The front bumper of a robot vacuum cleaner is held out by two small sprung levers, which also report a hit. Design the lever. Datum: its pivot; x outward, y rearward (mm).

- The pivot is an upright plastic post, 4.85 across and 4.85 high, under a washer.
- At x 28 it pushes forward on the bumper's curved inner wall, which lies 147.5 from a point at (−58, 117).
- The bumper moves back by up to 3.5.
- A light barrier has its beam at (−28, 7.5), in a slot 5 wide, whose floor lies 1.3 below the pivot post's foot. The beam is blocked at rest, and free after 1.5 of travel.
- A tension spring pulls rearward with 2.8 N along x −8.5, to a post at y 27.
- A rest post, 2 across, stands at (−10.5, 2.5) and ends 1.2 above the pivot post's foot.
- Each lever pushes with less than 1 N.
- One shape serves left and right; 200,000 a year.

Acetal slides well on the post and on the bumper, and creeps little under a spring that never lets go.

Both arms are 28 mm long, so the vane moves as far as the bumper does. It reaches 0.7 mm past the middle of the beam, and full travel turns the lever by 7 degrees. The spring hooks into an eye at 8.5 mm, which gives 2.8 x 8.5 / 28 = 0.85 N at the bumper.

The arm is 2.6 mm wide and 4.6 mm high; near the pivot it sees about 4 MPa. Its outer end is a round nose of 4.6 mm, which rolls and slides along the curved wall. The arm's rear face lies 0.2 mm from the rest post at rest.

Everything is symmetrical about the middle plane, where the mould parts. Turned over, the same piece fits the other side.

The part in CadQuery (millimetres):

```python
"""Bumper paddle. Pushes the bumper out; its vane leaves the light barrier at a hit. It is turned over for the right side. Origin: on the pivot's axis at half the paddle's height, 2.3 above the post's foot."""

import math
import cadquery as cq

WALL = 2.2
DRAFT = 0.6
BUMPER_R = 150
GROOVE = 28.5
PADDLE_AT, PADDLE_ARM, PADDLE_Z, PADDLE_H, PADDLE_W, PADDLE_POST = (58, -117), 28, 52.5, 4.6, 2.6, 4.8
PADDLE_EYE = (-8.5, 3.6)
BARRIER_Y = -109.5
VANE_LAP = 0.7  # past the middle of the beam, which is free after 1.5 mm of the bumper's travel


def lean(height, draft=DRAFT):
    return abs(height) * math.tan(math.radians(draft))


def cone(x, r0, r1, height):
    """An upright cone on the XY plane, r0 at its foot and r1 at its top."""
    return cq.Workplane(obj=cq.Solid.makeCone(r0, r1, height, cq.Vector(x, 0, 0)))


half = PADDLE_H / 2
nose = BUMPER_R - WALL - lean(PADDLE_Z + half - GROOVE) - math.hypot(PADDLE_AT[0] + PADDLE_ARM, PADDLE_AT[1]) - 0.02
boss = (PADDLE_POST + 3.6) / 2
vane = BARRIER_Y - PADDLE_AT[1] + VANE_LAP

# The eye's outline: two circles and their common tangents
eye_x, eye_y = PADDLE_EYE
eye_r, foot_r = 2, 1.2
rise = (foot_r - eye_r) / eye_y
run = math.sqrt(1 - rise**2)
eye = (
    cq.Workplane("XY", origin=(0, 0, -0.8))
    .moveTo(eye_x + foot_r * run, foot_r * rise)
    .lineTo(eye_x + eye_r * run, eye_y + eye_r * rise)
    .threePointArc((eye_x, eye_y + eye_r), (eye_x - eye_r * run, eye_y + eye_r * rise))
    .lineTo(eye_x - foot_r * run, foot_r * rise)
    .threePointArc((eye_x, -foot_r), (eye_x + foot_r * run, foot_r * rise))
    .close()
    .extrude(1.6)
)

arm = cq.Workplane("XY").moveTo(-0.35, 0).rect(2 * PADDLE_ARM + 0.7, PADDLE_W).extrude(half, taper=DRAFT)
flag = cq.Workplane("XY").moveTo(-PADDLE_ARM, vane / 2).rect(1.4, vane).extrude(half + 0.8, taper=DRAFT)

# The drafted upper half, then its mirror image below the parting plane
paddle = (
    arm.union(flag)
    .union(cone(0, boss, boss - lean(half), half))
    .union(cone(PADDLE_ARM, nose, nose - lean(half), half))
    .cut(cone(PADDLE_ARM, nose - 1.4 - lean(half), nose - 1.4, half))
    .mirror("XY", union=True)
)

# The eye and the holes run straight through both halves
bottom = cq.Workplane("XY", origin=(0, 0, -half))
paddle = (
    paddle.union(eye)
    .cut(bottom.circle((PADDLE_POST + 0.3) / 2).extrude(PADDLE_H))
    .cut(bottom.moveTo(*PADDLE_EYE).circle(1.8 / 2).extrude(PADDLE_H))
)

result = paddle
```
